In a walking toy each arm is swung by its hip, one or two times a second, and this part carries the motion up. The datum is a 4.1 mm stud on the hip's crank, 5.7 mm long and pointing outward; a wall 7.6 mm from the crank's face prevents anything from leaving it. The shoulder's crank has a 4.8 mm stud, parallel to the first and above it, 111.7 mm away from centre to centre. That one points inward, from a face 24.6 mm further out than the hip crank's, and is 3.4 mm long with a washer on its end. Both studs are acetal. The arm slips at 0.2 N m or less. The upper stud's throw is 13 mm, but at one end of the swing the line of force passes only 11.4 mm from the shoulder's axis, so the pull or push is at most 18 N. The upper joint is made last, inside a half-closed body, from the side. 200,000 are needed a year.

Eighteen newtons is little, but the studs are some 20 mm out of line, so the rod is cranked and bends under load. At the lower bend its middle lies about 5 mm off the line of force. There I make it 4.2 mm thick and about 6 mm wide: 18 N x 5 mm / 17.6 mm³ gives about 5 MPa. Elsewhere it thins to 3 mm.

Acetal is right for both eyes: it is tough and springy enough to clip. But the studs are acetal too, and that pair squeaks and wears when dry, so each stud gets a dab of silicone grease before its eye goes on. The lower eye is closed, with a bore of 4.3 mm at its mouth. The upper one is open: a 5.05 mm bore with a 4.4 mm mouth that snaps over the 4.8 mm stud from the side, led in by a flare. The mouth lies across the rod, so neither pull nor push drives the stud out of it. A pull does bend the eye's closed side, 2.2 mm by 3 mm, and that is the rod's hardest-worked spot: 18 N x 3.6 mm / 2.4 mm³ gives 27 MPa, and the pull itself adds 3 MPa. Acetal yields at 60 MPa or more, so it holds. The parting follows the cranked line, and both bores draw along the studs' direction.

CAD program (FreeCAD, mm):

```python
"""Arm rod. It stands on the hip crank's stud, whose axis is y = z = 0, and the pelvis wall keeps it there. x runs outward from the toy's middle, so the hip crank's face lies at x = 18.8; z runs up to the upper stud. The mouth of its upper eye lies across its load."""

import math
import FreeCAD as App
import Part
from FreeCAD import Vector


def both(half):
    """An outline that is symmetric about a = 0, from its half with a >= 0."""
    return [*half, *[(-p[0], *p[1:]) for p in reversed(half) if p[0]]]


DRAFT = 1.0
POST_DRAFT = 0.75
RIB_DRAFT = 0.6
SHOULDER_Z = 299
CRANK_X = 43.4
HIP = (0, 185)
HIP_THROW = (13.5, 5.5)
SHOULDER_THROW = 13
ROD_X = 19.2
ROD_EYE = 4.2
ROD_STUD, ROD_MOUTH = 4.8, 4.4  # the rod's upper eye clips on its stud from the side


def tan(degrees):
    return math.tan(math.radians(degrees))


def outline(corners, x, grow=0):
    """A closed wire across the x axis through counterclockwise corners (y, z, radius), moved outward by grow."""
    flat = [Vector(x, c[0], c[1]) for c in corners]
    runs = []
    for k, p in enumerate(flat):
        come = (p - flat[k - 1]).normalize()
        go = (flat[(k + 1) % len(flat)] - p).normalize()
        p = p + Vector(0, come.z + go.z, -come.y - go.y) * (grow / (1 + come.dot(go)))
        r = corners[k][2] + math.copysign(grow, grow * come.cross(go).x)
        half = math.acos(come.dot(go)) / 2
        inward = (go - come).normalize()
        runs.append([p - come * (r * math.tan(half)), p + inward * (r * (1 / math.cos(half) - 1)), p + go * (r * math.tan(half))])
    edges = []
    for run, after in zip(runs, runs[1:] + runs[:1]):
        edges.append(Part.Arc(*run).toShape())
        edges.append(Part.LineSegment(run[-1], after[0]).toShape())
    return Part.Wire(edges)


def pad(corners, x0, x1, draft=DRAFT, grow=0):
    """The outline extended from x0 to x1; it narrows on the way by the draft."""
    return Part.makeLoft([outline(corners, x0, grow), outline(corners, x1, grow - (x1 - x0) * tan(draft))], True, True)


def prism(points, along):
    """The closed polygon through the points, extruded."""
    return Part.Face(Part.makePolygon(points + points[:1])).extrude(along)


def peg(z, x0, x1, d, draft):
    """A round peg or hole along x, d across at x0, that narrows toward x1 by the draft."""
    return Part.makeCone(d / 2, d / 2 - (x1 - x0) * tan(draft), x1 - x0, Vector(x0, 0, z), Vector(1, 0, 0))


def rod_length():
    return math.dist((HIP[0] + HIP_THROW[0], HIP[1] + HIP_THROW[1]), (-SHOULDER_THROW, SHOULDER_Z))


def rod_line():
    """The cranked line of an arm rod's inner face, as (x, z)."""
    top = CRANK_X - 3.2
    return [(ROD_X, -6), (ROD_X, 26), (top, rod_length() - 7), (top, rod_length() + 6)]


long, (foot, knee, *head) = rod_length(), rod_line()
back = [(ROD_X + thick, z) for thick, z in ((3, foot[1]), (3, 4.5), (ROD_EYE, 8), (ROD_EYE, knee[1]))] + [(x + 3, z) for x, z in head]  # thickest at its bend

rod = prism([Vector(x, -10, z) for x, z in rod_line() + back[::-1]], Vector(0, 20, 0))
rod = rod.common(pad(both([(3.9, -3.9, 3.8), (3.9, 3.5, 5), (2.9, 7, 5), (2.9, long - 8, 5), (4.8, long - 3.5, 5), (4.8, long + 4.8, 4.7)]), ROD_X, CRANK_X, RIB_DRAFT, 0.15))
rod = rod.fuse(peg(0, ROD_X + 3, ROD_X + ROD_EYE, 7.2, DRAFT)).removeSplitter()
rod = rod.cut(peg(0, ROD_X, ROD_X + 7, 4.3, POST_DRAFT))
rod = rod.cut(peg(long, CRANK_X - 4, CRANK_X, ROD_STUD + 0.25, DRAFT) if False else Part.makeCylinder((ROD_STUD + 0.25) / 2, 4, Vector(CRANK_X - 4, 0, long), Vector(1, 0, 0)))
mouth = both([(ROD_MOUTH / 2, 0), (ROD_MOUTH / 2, 2.4), (ROD_MOUTH / 2 + 1.5, 6)])
rod = rod.cut(prism([Vector(CRANK_X - 4, y, long + z) for z, y in mouth], Vector(4, 0, 0)))

result = rod.removeSplitter()
Part.show(result)
```
